While a robot travels, a 50 kg tote, 400 mm wide, must not roll out of its conveyor: braking at 1.7 m/s² and the driven rollers together press it against this part with up to 200 N. The part rises and sinks between two 50 mm rollers whose axes are 82 mm apart, carried by two 12 mm guide rods with M8 studs 15 mm long, 90 mm to either side of the middle, and moved by a 12 mm actuator rod in the middle with an M5 thread in its end. All three rods end in one plane, which lies 58 mm below the roller tops when lowered and 8 mm below when raised; the stop must then stand at least 30 mm proud, and 100 are made a year.

The stop is a plain blade: 15 mm aluminium plate, laser-cut with 1 mm to spare on the lower edge, which is milled flat and square to bring the blade to 254 x 50 mm, then drilled and tapped from its edges and anodised black. The guide rods seat on that lower edge, and as the laser leaves it, it is too rough and too far out of square to keep them parallel in their bushes.

Its height follows from the two positions. At 50 mm it lies 8 mm under the roller tops when down and stands 42 mm above them when up. The gap between the rollers is 32 mm, so 15 mm of plate leaves 8.5 mm on each side and still holds an M8 thread with 3.5 mm of metal beside it.

The guide rods' studs screw into threads 17 mm deep. If the tote pushes at the very top, each joint sees 100 N x 50 mm = 5 N m. The rod seats on a ring, 12 mm outside and 8 mm inside, which starts to gape when the moment exceeds the clamping force times (12² + 8²) / (8 x 12) = 2.2 mm. That asks about 2.3 kN of clamping, which an M8 stud gives easily.

A long M5 screw passes down through the blade's full height into the actuator rod, with its head sunk flush in the top edge. The corners are rounded to 4 mm for the totes' sake.

CAD program (OpenSCAD, mm):

```openscad
// Load stop. Origin in the middle of its lower edge.

$fn = 96;

CLEAR = 5.5;       // ISO 273 clearance hole, M5
PITCH = 1.25;      // ISO 261 coarse thread, M8
SUNK_HEAD = 2.24;  // ISO 10642 head, in thread diameters
CARRIAGE_T = 15;
BLADE_L = 254;
BLADE_H = 50;
BLADE_R = 4;
BLADE_ROD_X = 90;
BLADE_STUD = 15;
SIDES = [-1, 1];
eps = 0.01;

// A solid of revolution about z, from [diameter, z] points.
module turned(profile) {
    rotate_extrude()
        polygon([for (p = profile) [p[0] / 2, p[1]]]);
}

// Tapped or reamed blind hole, with the drill's run-out and point, along -z.
module blind(diameter, depth, core, core_depth) {
    turned([
        [0, eps],
        [diameter, eps],
        [diameter, -depth],
        [core, -depth],
        [core, -core_depth],
        [0, -core_depth - core / 2 / tan(59)]
    ]);
}

module tap_blind(size, depth) {
    blind(size, depth, round((size - PITCH) * 10 + 0.1) / 10, depth + 3 * PITCH);
}

module countersink(size, depth) {
    head = SUNK_HEAD * size;
    turned([
        [0, eps],
        [head, eps],
        [head, 0],
        [CLEAR, (CLEAR - head) / 2],
        [CLEAR, -depth - eps],
        [0, -depth - eps]
    ]);
}

module outline() {
    offset(r = BLADE_R)
        offset(delta = -BLADE_R)
            translate([-BLADE_L / 2, 0])
                square([BLADE_L, BLADE_H]);
}

module blade() {
    difference() {
        rotate([90, 0, 0])
            linear_extrude(CARRIAGE_T, center = true)
                outline();

        for (s = SIDES)
            translate([s * BLADE_ROD_X, 0, 0])
                rotate([180, 0, 0])
                    tap_blind(8, BLADE_STUD + 2);

        translate([0, 0, BLADE_H])
            countersink(5, BLADE_H);
    }
}

blade();
```
